Design the sheet from which a two-phase stepper motor's stator is stacked, 62 mm high. Dimensions are from the shaft axis.

- Rotor: 47.82 mm diameter, 50 teeth, each 2.3 degrees wide; radial air gap 0.09 mm. One full step is 1.8 degrees.
- Eight coils, each of 17 turns of 1.0 mm wire, wound in place over slot insulation that takes 0.9 mm a side at the stack's ends and, with its draft, 1.2 at the middle.
- The stack is the motor's outside, flush with end castings 85.8 mm square. Heads of M6 screws, 10 mm across, pass along its corners on a 69.5 mm square.
- Four M4 clamping screws at (24.5, 38.4) and each quarter turn from there.
- Up to 600 rpm, so the field alternates at 500 Hz.
- 1.24 million sheets a year.

Eight poles at 45 degrees are 6.25 rotor pitches apart, which gives the quarter-pitch shift between phases. Each has six teeth at 7.0 degrees, not the rotor's 7.2. By the sum over six teeth this keeps 96% of the useful wave and cuts the fourth harmonic, a source of detent, to 42%.

At 500 Hz solid iron would overheat, so the sheet is 0.5 mm electrical steel, punched in a progressive die. A tooth is only 0.91 mm wide at the punched bore, and 0.96 at the honed one. The gaps are therefore punched at two stations, which keeps the die from having such thin walls, and their roots are rounded.

The necks are 10 mm wide. Half their flux needs 5 mm of yoke, and there is 6.9 mm at the flats and 6.2 inside the screw holes. The slot's mouth is 3.2 mm, enough to lay in the wire. Corner hollows of R5.75 clear the M6 heads. Eight 4.5 mm holes, not four, let a sheet lie either way up.

An air gap of 0.09 mm leaves no room for steps between sheets, so the stack is honed to 48.0 mm once it is wound and varnished. A sheet punched at 48.0 mm would leave nothing to hone. The bore's circle is therefore 47.9 mm, for 0.05 mm of stock a side. The slots and gaps are set out for the honed bore, and their punches reach further in than the circle.

The part in build123d (millimetres):

```python
"""Stator lamination."""

import math
from build123d import *

SHEET = 0.5
HALF = 42.9
LOBE_R = 4.5
TIE = (24.5, HALF - LOBE_R)
BOLT_SQUARE = 69.5
RELIEF_R = BOLT_SQUARE / 2 - TIE[0] - LOBE_R
M4_CLEAR = 4.5
BORE_D = 48  # honed, in the wound stack
HONING = 0.05  # stock a side
POLES = 8
POLE_W = 10
NECK = 28  # a pole's neck runs from here to the yoke
YOKE = 36
SHOE_TIP_R = 26.1
POLE_TEETH = 6
STATOR_PITCH = 7
STATOR_TOOTH = 2.3  # degrees
SHOE_ANGLE = ((POLE_TEETH - 1) * STATOR_PITCH + STATOR_TOOTH) / 2
SLOT_R = 1.6


def polar(radius, angle):
    return radius * math.cos(math.radians(angle)), radius * math.sin(math.radians(angle))


def turned(points, angle):
    """Corners (x, y) or (x, y, radius), turned about the axis."""
    c, s = polar(1, angle)
    return [(x * c - y * s, x * s + y * c, *rest) for x, y, *rest in points]


def around(points, count):
    return [p for k in range(count) for p in turned(points, 360 * k / count)]


TIES = around([TIE], 4)
SPARE_LOBES = around([TIE[::-1]], 4)


def outline(points):
    """A face through corners (x, y) or (x, y, radius)."""
    area = sum(a[0] * b[1] - b[0] * a[1] for a, b in zip(points, points[1:] + points[:1]))
    with BuildSketch() as sketch:
        Polygon(*[p[:2] for p in points[:: 1 if area > 0 else -1]], align=None)
        for radius in sorted({p[2] for p in points if len(p) > 2}):
            corners = sketch.vertices()
            fillet([corners.sort_by_distance(p[:2])[0] for p in points if p[2:] == (radius,)], radius)
    return sketch.face()


def body_corners(inset=0.0):
    """The square with relieved corners that the stack shares with the end castings."""
    flat, step = HALF - inset, TIE[0] + LOBE_R - inset
    return around([(flat, step, LOBE_R - inset), (step, step, RELIEF_R + inset), (step, flat, LOBE_R - inset)], 4)


def octagon(half, *radius):
    return around([(half, half * math.tan(math.pi / POLES), *radius)], POLES)


def both_sides(half):
    """A slot's outline from its half beside the pole on +x."""
    return half + turned([(x, -y, *rest) for x, y, *rest in reversed(half)], 360 / POLES)


def slot_corners():
    """The punch for one winding slot, with its mouth."""
    half = [polar(BORE_D / 2 - 1, SHOE_ANGLE), (*polar(SHOE_TIP_R, SHOE_ANGLE), 0.3), (NECK, POLE_W / 2, SLOT_R), (YOKE, POLE_W / 2, SLOT_R)]
    whole = both_sides(half)
    return whole[:4] + octagon(YOKE, SLOT_R)[:1] + whole[4:]


def gap_corners(radius, angle, depth):
    """The punch for the gap between two teeth, so many degrees wide at the radius: a vee with a round root."""
    x, y = polar(radius, angle / 2)
    past = 0.2
    return [(x - past * depth, -y * (1 + past)), (x + depth, 0, 0.45), (x - past * depth, y * (1 + past))]


STATOR_GAPS = [
    turned(gap_corners(BORE_D / 2, STATOR_PITCH - STATOR_TOOTH, 2.2), 360 * pole / POLES + (k - (POLE_TEETH - 2) / 2) * STATOR_PITCH)
    for pole in range(POLES)
    for k in range(POLE_TEETH - 1)
]

slot, gaps = outline(slot_corners()), [outline(gap) for gap in STATOR_GAPS]
with BuildPart() as sheet:
    with BuildSketch():
        add(outline(body_corners()))
        Circle(BORE_D / 2 - HONING, mode=Mode.SUBTRACT)
        with PolarLocations(0, POLES):
            add(slot, mode=Mode.SUBTRACT)
        add(gaps, mode=Mode.SUBTRACT)
        with Locations(TIES + SPARE_LOBES):
            Circle(M4_CLEAR / 2, mode=Mode.SUBTRACT)
    extrude(amount=SHEET)

result = sheet.part
```
